- Landing leg of a 1.6 kg indoor drone, one under each arm's end.
- Datum: floor at z = 0, x outward from the craft's centre along the arm.
- The arm's underside is flat at z = 113. At its end is a round pad, 48 mm across, centred at x = 302, with its top at z = 116.5.
- The pad has a through hole of 8.2 mm at x = 284 and a slot 9 mm long and 8.2 mm wide at x = 315.
- A plate lies on the pad. M3 screws come down through it at both places and must pull the leg up against the arm.
- A cable port in the arm's underside ends at x = 245 and must stay open.
- Landings on a hard floor are sometimes rough, and students change legs with a screwdriver.
- Twenty a year.

Twenty curved legs a year don't pay for a mould. Powder-printed PA12 is tough, and its windows need no supports.

Two 8 mm spigots stand in the pad. The inner one locates the leg in the round hole; the outer one only stops it from turning, and the slot absorbs any error in their spacing. Both end at z = 116.3, 0.2 mm below the plate, so the screws pull the leg's shoulder against the arm and don't bottom on the spigots. Each holds a 6 mm brass insert, because the leg will be taken off often.

The leg is 9.5 mm thick. Its top runs along the arm from x = 248, just clear of the port, to 321, and it tapers to a narrow foot near x = 288. Large windows leave a rail along the front and the back, where bending stress is highest. Rounded window corners ease stress there. Rough landings need a drop test.

The part in CadQuery (millimetres):

```python
"""Leg, powder-printed in PA12."""

import math
import cadquery as cq

PLAY = 0.2  # printed fits
M3_CLEAR = 3.4
INSERT_D, LONG_INSERT_L = 4, 6
LEAD_IN = 0.4
ARM_UNDER_Z = 113
PAD_TOP_Z = 116.5
LEG_SCREWS, LEG_SPIGOT_D, LEG_SPIGOT_Z = [(284, 0), (315, 0)], 8, PAD_TOP_Z - PLAY
LEG_W = 9.5
LEG_BACK = [(321, ARM_UNDER_Z), (319, 88), (311.5, 55), (301.5, 28), (290, 0)]
LEG_FRONT = [(286.5, 0), (293, 20), (297.5, 45), (298, 66), (295, 88), (286, 103), (270, 109.3), (248, 111.6)]
LEG_WINDOW_BACK = [(315.5, 108), (314.3, 88), (308.7, 61.5)]
LEG_WINDOW_FRONT = [(301.3, 61.5), (299.2, 84), (294.8, 97), (290, 108)]
LEG_LOW_WINDOW = [(307.8, 58), (300.7, 58), (299.6, 42), (295.4, 22), (303, 43)]
LEG_EYE = (287, 106.3)


def window_side(points, start_radius, end_radius):
    """A curved side, clockwise round the window, between arcs that run into the level edges."""
    side = cq.Edge.makeSpline([cq.Vector(x, 0, z) for x, z in points])
    start_z, end_z = points[0][1], points[-1][1]
    params, touches = [], []
    for z, far_z, radius in ((start_z, end_z, start_radius), (end_z, start_z, end_radius)):
        centre_z = z + math.copysign(radius, far_z - z)
        low, high = (0.0, 1.0) if start_z < end_z else (1.0, 0.0)
        for _ in range(50):
            middle = (low + high) / 2
            tangent = side.tangentAt(middle)
            centre = side.positionAt(middle) + cq.Vector(tangent.z, 0, -tangent.x) * radius
            if centre.z < centre_z:
                low = middle
            else:
                high = middle
        params.append(side.paramAt(middle))
        touches.append(cq.Vector(centre.x, 0, z))
    side = side.trim(*params)
    return [
        cq.Edge.makeTangentArc(side.startPoint(), side.tangentAt(0) * -1, touches[0]),
        side,
        cq.Edge.makeTangentArc(side.endPoint(), side.tangentAt(1), touches[1]),
    ]


leg = (
    cq.Workplane("XZ", origin=(0, LEG_W / 2, 0))
    .spline(LEG_BACK)
    .lineTo(*LEG_FRONT[0])
    .spline(LEG_FRONT[1:], includeCurrent=True)
    .lineTo(LEG_FRONT[-1][0], ARM_UNDER_Z)
    .close()
    .extrude(LEG_W)
)
leg = leg.edges().filter(lambda e: e.geomType() == "BSPLINE" and e.Center().x > 303).fillet(1.4)
leg = leg.faces("<Z").edges().chamfer(0.6)

back = window_side(LEG_WINDOW_BACK, 3.5, 1.5)
front = window_side(LEG_WINDOW_FRONT, 1.5, 3.5)
window = cq.Wire.assembleEdges(
    [
        *back,
        cq.Edge.makeLine(back[-1].endPoint(), front[0].endPoint()),
        *front,
        cq.Edge.makeLine(front[-1].endPoint(), back[0].endPoint()),
    ]
)
leg = leg.cut(cq.Workplane("XZ").newObject([window]).toPending().extrude(LEG_W, both=True))

low_window = cq.Sketch().polygon([*LEG_LOW_WINDOW, LEG_LOW_WINDOW[0]]).vertices().fillet(0.4).reset()
leg = leg.cut(cq.Workplane("XZ", origin=(0, LEG_W, 0)).placeSketch(low_window).extrude(2 * LEG_W))
leg = leg.cut(cq.Workplane("XZ", origin=(0, LEG_W, 0)).moveTo(*LEG_EYE).circle(2.5 / 2).extrude(2 * LEG_W))

# groove down the back
leg = leg.cut(
    cq.Workplane("XZ", origin=(0, 1.5, 0))
    .polyline([(319.3, 107), (316.4, 80), (323, 80), (323, 107)])
    .close()
    .extrude(3)
)

# stand in the arm's pad
leg = leg.union(
    cq.Workplane("XY", origin=(0, 0, ARM_UNDER_Z))
    .pushPoints(LEG_SCREWS)
    .circle(LEG_SPIGOT_D / 2)
    .extrude(LEG_SPIGOT_Z - ARM_UNDER_Z)
)
leg = leg.faces(">Z").edges().chamfer(LEAD_IN)

# Seats for inserts, with room for the screws' tips
leg = (
    leg.faces(">Z")
    .workplane(origin=(0, 0, 0))
    .pushPoints(LEG_SCREWS)
    .cboreHole(M3_CLEAR, INSERT_D, LONG_INSERT_L, depth=LONG_INSERT_L + 1)
)

result = leg
```
